This plate is the floor of a 58 kg cleaning robot; nearly everything hangs from it or stands on it. Datum: machine centre, x sideways, y rearward, mm.

M4 from below: wheel cradles (±160; 4,30,110,136); lifts (±28; −47,190), their 10 mm rods passing at (±58; −47,190) with bush screws 14.5 before and behind; pump and valve (10,−80; −93,−131). M5 through: nose, 252 wide, (±30,−180), (±46,−201), (±82,−201); guard pins (±122,165). M4 from above: bulkhead (0,±100; −160), rear post (±27,205). Shell lugs, M4, 20 wide: (±104,−193), (±48,215), (±198,−35), (±148,166).

Passing through: 30 mm hoses at (−100,−46) and (92,194), tank fittings at (110,−112) and (184,10), a 28 mm sensor at (62,−88), three cable bundles.

The shells leave 424 × 461. A collision puts 1 kN on the nose, 131 below the plate. Damp; 4,000 a year.

Everything here is a hole pattern in one plane, so I keep the part flat: laser-cut, tapped and zinc-plated, with no bends.

The collision sets the thickness. 1,000 N × 131 mm is 131 Nm. Across the 252 mm where the nose feeds it in, less three tapped holes, a 4 mm plate has a modulus of 240 × 16 / 6 = 640 mm³, so it sees 205 MPa. That is too near the yield of S235; S355 leaves a factor of 1.7. Four millimetres also gives an M4 screw more than five threads, so no nuts are needed.

The outline follows the shells' own curve and measures about 414 × 453, which leaves a gap all round. Notches 21 wide let the shell lugs in. The rods get 12 mm holes, the dust hose 38. The waste hose gets a slot, 38 wide and open to the rear edge, so it can be laid in from behind. Cables pass through 28 mm grommet holes.

The part in build123d (millimetres):

```python
"""Base plate."""

import math
from build123d import *

BODY = (-231, 520, 101, 85, 520, 98, 109, 260, 234)
WALL = 3
GUARD_PINS = [(-122, 165), (122, 165)]
PLATE = 4
SHEET = 4
BASE_Z = 172
UPPER_Z = 383
BASE_TOP = BASE_Z + PLATE
UPPER_TOP = UPPER_Z + SHEET
PANEL_STUDS, PANEL_SCREWS = [(x, -193, BASE_TOP) for x in (-104, 104)], [(x, -187, UPPER_TOP) for x in (-113, 113)]
PANEL_LUGS = PANEL_STUDS + PANEL_SCREWS
REAR_LUGS = [(s * x, y, z) for s in (-1, 1) for x, y, z in ((48, 215, BASE_TOP), (80, 205, UPPER_TOP))]
FLANK_LUGS = [(x, y, z) for x, y in ((198, -35), (148, 166)) for z in (BASE_Z - WALL, UPPER_TOP)]
CRADLE_SCREWS = [(s * 160, y) for s in (-1, 1) for y in (4, 30, 110, 136)]  # clear of the tyres' crowns
NOSE_SCREWS = [(s * x, y) for s in (-1, 1) for x, y in ((30, -180), (46, -201), (82, -201))]
BULKHEAD_SCREWS = [(x, -160) for x in (-100, 0, 100)]
POST_FEET = [(-27, 205), (27, 205)]
BASE_GROMMETS = [(-147, -170), (147, -170), (0, -205)]
GROMMET_D = 28
DUST_PORT = (-100, -46)
LIFT_Y = (-47, 190)
GUIDE_X = 58
HOSE_D = 30
HOSE_PASS_Y = 194
OUTLET_AT = (110, -112)
DRAIN_AT = (184, 10)
EMPTY_AT = (62, -88)
WASTE_IN = (92, 122)
PUMP_X = 10
VALVE_X = -80
PLANES = {"z": Plane.XY, "x": Plane.YZ, "y": Plane.XZ}
tan = lambda degrees: math.tan(math.radians(degrees))
polar = lambda r, degrees: (r * math.cos(math.radians(degrees)), r * math.sin(math.radians(degrees)))


def level(at, axis="z"):
    return PLANES[axis].offset(-at if axis == "y" else at)


def outline(points):
    """A closed sketch through corners (u, v) or (u, v, radius)."""
    marks = []
    for before, here, after in zip([points[-1], *points], points, [*points[1:], points[0]]):
        p, r = Vector(*here[:2]), here[2] if len(here) > 2 else 0
        a, b = (Vector(*before[:2]) - p).normalized(), (Vector(*after[:2]) - p).normalized()
        half = math.radians(a.get_angle(b)) / 2
        marks.append([p + a * (r / math.tan(half)), p + (a + b).normalized() * (r / math.sin(half) - r), p + b * (r / math.tan(half))] if r else [p])
    edges = []
    for here, after in zip(marks, [*marks[1:], marks[0]]):
        if len(here) == 3:
            edges.append(Edge.make_three_point_arc(*here))
        if (after[0] - here[-1]).length > 1e-6:
            edges.append(Edge.make_line(here[-1], after[0]))
    return Wire(edges)


def oblong(u0, u1, v0, v1, r=0):
    return [(u0, v0, r), (u1, v0, r), (u1, v1, r), (u0, v1, r)]


def prism(sketch, start, end, axis="z"):
    face = Face(sketch if isinstance(sketch, Wire) else outline(sketch))
    return Solid.extrude(level(start, axis) * face, level(end, axis).origin - level(start, axis).origin)


def block(u0, u1, v0, v1, start, end, r=0, draft=0, axis="z"):
    """A pad of these sizes at start, which narrows toward end by its draft."""
    if not draft:
        return prism(oblong(u0, u1, v0, v1, r), start, end, axis)
    d = abs(end - start) * tan(draft)
    far = oblong(u0 + d, u1 - d, v0 + d, v1 - d, max(r - d, 0.3) if r else 0)
    return Solid.make_loft([level(start, axis) * outline(oblong(u0, u1, v0, v1, r)), level(end, axis) * outline(far)], ruled=True)


def rod(u, v, d, start, end, draft=0, axis="z"):
    """A round boss or hole of diameter d at start."""
    a, b = (level(at, axis).from_local_coords((u, v)) for at in (start, end))
    place, length = Plane(a, z_dir=b - a), abs(end - start)
    return Solid.make_cone(d / 2, d / 2 - length * tan(draft), length, place) if draft else Solid.make_cylinder(d / 2, length, place)


def cut(*tools):
    add(list(tools), mode=Mode.SUBTRACT)


def holes(points, d, start, end, axis="z"):
    cut(*[rod(p[0], p[1], d, start, end, axis=axis) for p in points])


def plan_arcs(sizes, inset=0):
    """The eight tangent arcs of a plan, anticlockwise from the front bow: centre, radius, from and to in degrees."""
    front, bow, fx, fr, side, rx, rr, stern, rear = sizes
    nose, tail = Vector(0, front + bow), Vector(0, rear - stern)
    f = Vector(fx, nose.Y - math.sqrt((bow - fr) ** 2 - fx ** 2))
    b = Vector(rx, tail.Y + math.sqrt((stern - rr) ** 2 - rx ** 2))
    span, way = (b - f).length, (b - f).normalized()
    along = ((side - fr) ** 2 - (side - rr) ** 2 + span ** 2) / (2 * span)
    s = f + way * along + Vector(-way.Y, way.X) * math.sqrt((side - fr) ** 2 - along ** 2)
    a = [math.degrees(math.atan2(v.Y, v.X)) for v in (f - nose, f - s, b - s, b - tail)]
    left = [(f, fr, a[0], a[1]), (s, side, a[1], a[2]), (b, rr, a[2], a[3])]
    right = [(Vector(-c.X, c.Y), r, 180 - to, 180 - start) for c, r, start, to in reversed(left)]
    return [(c, r - inset, start, to) for c, r, start, to in [(nose, bow, -180 - a[0], a[0]), *left, (tail, stern, a[3], 180 - a[3]), *right]]


def plan(sizes, inset=0, z=0):
    return Wire([Edge.make_three_point_arc(*[c + Vector(*polar(r, t), z) for t in (a, (a + b) / 2, b)]) for c, r, a, b in plan_arcs(sizes, inset)])


def column(sizes, inset, z0, z1):
    return prism(plan(sizes, inset), z0, z1)


LIFT_SCREWS = [(x, y) for y in LIFT_Y for x in (-28, 28)]
GUIDES = [(x, y) for y in LIFT_Y for x in (-GUIDE_X, GUIDE_X)]
GUIDE_SCREWS = [(x, y + v) for x, y in GUIDES for v in (-14.5, 14.5)]
WATER_SCREWS = [(x, OUTLET_AT[1] + v) for x in (PUMP_X, VALVE_X) for v in (-19, 19)]


def shell_lugs(low):
    return [p for p in PANEL_LUGS + REAR_LUGS + [(s * x, y, z) for s in (-1, 1) for x, y, z in FLANK_LUGS] if (p[2] < UPPER_Z) == low]


def lug_notches(low):
    ways = lambda p: -90 if p in PANEL_LUGS else 90 if p in REAR_LUGS else 180 * (p[0] < 0)
    return [Location(p, ways(p)) * block(7, 60, -10.5, 10.5, -10, 10, 1) for p in shell_lugs(low)]


with BuildPart() as part:
    add(column(BODY, 6, BASE_Z, BASE_TOP))
    cut(*lug_notches(True))
    holes(shell_lugs(True) + CRADLE_SCREWS + BULKHEAD_SCREWS + POST_FEET + LIFT_SCREWS + GUIDE_SCREWS + WATER_SCREWS, 4, BASE_Z, BASE_TOP)
    holes(GUARD_PINS + NOSE_SCREWS, 5.5, BASE_Z, BASE_TOP)
    holes(GUIDES, 12, BASE_Z, BASE_TOP)
    holes(BASE_GROMMETS + [OUTLET_AT, DRAIN_AT], GROMMET_D, BASE_Z, BASE_TOP)
    holes([EMPTY_AT], 31, BASE_Z, BASE_TOP)
    holes([DUST_PORT], HOSE_D + 8, BASE_Z, BASE_TOP)
    cut(block(WASTE_IN[0] - 19, WASTE_IN[0] + 19, HOSE_PASS_Y - 22, 260, BASE_Z, BASE_TOP, 15))

result = part.part
```
